The pinion on our vacuum stage's motors has a hub of only 7.2 mm outside diameter over a 5 mm shaft, too thin to hold a thread. The hub is 5 mm long and has a plain 2.6 mm cross hole at mid-length. Your part gives a set screw its thread, so that the screw can pass through that hole and grip the shaft.

The motor's holding torque is 70 mN·m. The pinion and this part go in together through a 14 mm hole. Beside them turns another hub, whose nearest point is 7.6 mm from the shaft's axis, and a wheel runs 0.8 mm beyond the hub's toothed end. Nothing may stand out from the part's rim. It sees ultra-high vacuum and a 150 °C bake. Make 180 a year.

A ring around the hub adds the wall that the thread lacks. It is turned and reamed from stainless steel 304 bar, then drilled and tapped M2.5 from one side.

The outside diameter is 13 mm, which passes the 14 mm hole with 0.5 mm all round and stays 1.1 mm from the neighbouring hub. With a 7.22 mm bore the wall is 2.89 mm, about six turns of thread; the hub alone would give two.

The diameter also suits a standard screw. From the shaft's surface at 2.5 mm radius to the rim at 6.5 mm is 4 mm, but an M2.5 x 4 set screw is too long: its flat end would be level with the round rim only in the middle, and its edges would stand out by up to 0.12 mm. Use an M2.5 x 3, which ends 1 mm below the rim and still has 5.5 - 3.61 = 1.89 mm of thread in the ring, about four turns. It has to resist 70 / 2.5 = 28 N at the shaft's surface.

At 4.6 mm long the collar stays 0.2 mm inside each end of the hub, clear of the wheel beyond.

The part in build123d (millimetres):

```python
"""Pinion collar."""

from dataclasses import dataclass
from build123d import *

PITCH = {2: 0.4, 2.5: 0.45, 3: 0.5, 4: 0.7, 6: 1, 10: 1}  # M10 is fine
LEAD_IN = 0.3
SLIP = 0.02  # the collar's bore over the pinion's hub
WAYS = {"+X": (1, 0, 0), "-X": (-1, 0, 0), "+Y": (0, 1, 0), "-Y": (0, -1, 0), "+Z": (0, 0, 1), "-Z": (0, 0, -1)}
PINION_HUB_D = 7.2
PINION_COLLAR_D, PINION_COLLAR_T = 13, 4.6


@dataclass
class Holes:
    """Like holes that enter one face. tap: thread's depth; bore: (diameter, depth) of a counterbore; through: it comes out."""
    what: str
    face: str
    at: list
    d: float
    depth: float
    through: bool = True
    tap: float = 0
    ream: bool = False
    bore: tuple = None

    @property
    def core(self):
        return round(self.d - PITCH[self.d], 2) if self.tap else self.d


def tapped(what, face, at, size, depth, thread=None, through=None):
    return Holes(what, face, at, size, depth, thread is None if through is None else through, thread or depth)


def drill(groups):
    """Cuts the holes in the part that is being built."""
    for h in groups:
        with Locations(*[Plane(p, z_dir=WAYS[h.face]).location for p in h.at]):
            if h.bore:
                CounterBoreHole(h.d / 2, h.bore[0] / 2, h.bore[1], h.depth)
            else:
                Hole(h.core / 2, h.depth)
            if h.tap:
                Hole(h.d / 2, h.tap)


def turned(profile):
    """Revolves an outline of (diameter, z) about z."""
    with BuildSketch(Plane.XZ) as section:
        Polygon(*[(d / 2, z) for d, z in profile], align=None)
    revolve(section.sketch, Axis.Z)


def sleeve(outer, bore, length, edge=LEAD_IN):
    return [(bore, 0), (outer - 2 * edge, 0), (outer, edge), (outer, length - edge), (outer - 2 * edge, length), (bore, length)]


PINION_COLLAR = sleeve(PINION_COLLAR_D, PINION_HUB_D + SLIP, PINION_COLLAR_T, 0.2)
PINION_COLLAR_HOLES = [tapped("set screw", "+Y", [(0, PINION_COLLAR_D / 2, PINION_COLLAR_T / 2)], 2.5, PINION_COLLAR_D / 2)]

with BuildPart() as collar:
    turned(PINION_COLLAR)
    drill(PINION_COLLAR_HOLES)

result = collar.part
```
